A 40 mm charging cable enters a charger cabinet upward through a gland in its floor. Above the gland a two-part clamp block grips the cable, so that no pull reaches the terminals. This part holds the block. Datum: the cable's axis, with heights from the cabinet's underside.

- The 1.5 mm steel panel that it stands on is 48 mm behind the axis.
- The block needs a flat seat 25 mm behind the axis. It is 78 mm wide and 30 mm high, with its middle 50 mm up.
- Two M6 screws, 60 mm apart, pass through the block from the front and reach 8 mm behind the seat.
- The gland's locknut ends 9.5 mm up.
- An earth bar ends 105 mm to the left.
- If the cable comes off its outside hook, all its 130 N hang here. Drivers also tug at it.
- Dry bay, outside air up to 50 °C.
- 2,000 a year.

The seat must stand 23 mm in front of the panel, with room behind it for nuts and screw ends. A bridge with two feet does both in one strip of S355 steel: laser-cut, bent four times, welded to the panel and coated with it.

Its top is 96 mm wide. Less the bends, 84 mm are flat, which takes the 78 mm block. Behind it 20 mm are free, while the screws need 5. Press-in M6 nuts let the fitter close the clamp from the front.

The bridge is 50 mm high, 10 mm more than the block at each end, and starts 15.5 mm above the locknut. Its feet reach 18 mm outward and spread the load over the thin panel.

The cable's weight acts 48 mm in front of the panel. The two legs, 3 mm thick, take it on edge: 130 x 48 / 2,500 = 2.5 MPa. That leaves the legs a wide reserve for tugs, whose force is not known. The feet and the 1.5 mm panel bend flat and yield much sooner. This sum does not cover them, so a pull test on a bridge welded to its panel must show what tug they bear.

CAD program (FreeCAD, mm):

```python
"""Cable cleat. A bridge on the steel panel; the origin is the middle of the seat for the clamp block,
25 mm behind the cable's axis and 50 mm above the cabinet's underside. x runs to the right, y to the rear, z up."""

import FreeCAD as App
import Part
from FreeCAD import Vector

CLINCH = {3: (4.2, 6.3, 1.5), 4: (5.4, 7.9, 2), 5: (6.4, 8.7, 2), 6: (8.7, 11, 4), 8: (10.5, 12.7, 5.5)}  # shank, body, height
PARTITION_Y = 132
FITTING_Y = 84  # the cable's axis; like the panel's face, PARTITION_Y, it is measured from the door's face
CABLE_D = 40
CLEAT_W = 96
CLEAT_H = 50
CLEAT_T = 3
CLEAT_FOOT = 18
SADDLE_PITCH = 60
SADDLE_WALL = 5
REAR = Vector(0, 1, 0)


def round_bends(shape, corners, radius):
    """Fillets the upright edges at corners (x, y) and at their mirror images in x."""
    edges = [
        e for e in shape.Edges
        if abs(e.BoundBox.ZLength - CLEAT_H) < 1e-3
        and any(abs(abs(e.CenterOfMass.x) - u) < 1e-3 and abs(e.CenterOfMass.y - v) < 1e-3 for u, v in corners)
    ]
    return shape.makeFillet(radius, edges)


CLEAT_Y = FITTING_Y + CABLE_D / 2 + SADDLE_WALL

x, foot = CLEAT_W / 2, PARTITION_Y - CLEAT_Y - CLEAT_T
inner = x - CLEAT_T
top = foot + CLEAT_T

right = [(x, 0), (x, foot), (x + CLEAT_FOOT, foot), (x + CLEAT_FOOT, top), (inner, top), (inner, CLEAT_T)]
corners = right + [(-u, v) for u, v in reversed(right)]
points = [Vector(u, v, -CLEAT_H / 2) for u, v in corners]
cleat = Part.Face(Part.makePolygon(points + points[:1])).extrude(Vector(0, 0, CLEAT_H))

# The sheet is bent with an inside radius equal to its thickness
cleat = round_bends(cleat, [(x, foot), (inner, CLEAT_T)], CLEAT_T)
cleat = round_bends(cleat, [(x, 0), (inner, top)], 2 * CLEAT_T)

for u in (-SADDLE_PITCH / 2, SADDLE_PITCH / 2):
    cleat = cleat.cut(Part.makeCylinder(CLINCH[6][0] / 2, CLEAT_T, Vector(u, 0, 0), REAR))

result = cleat
Part.show(result)
```
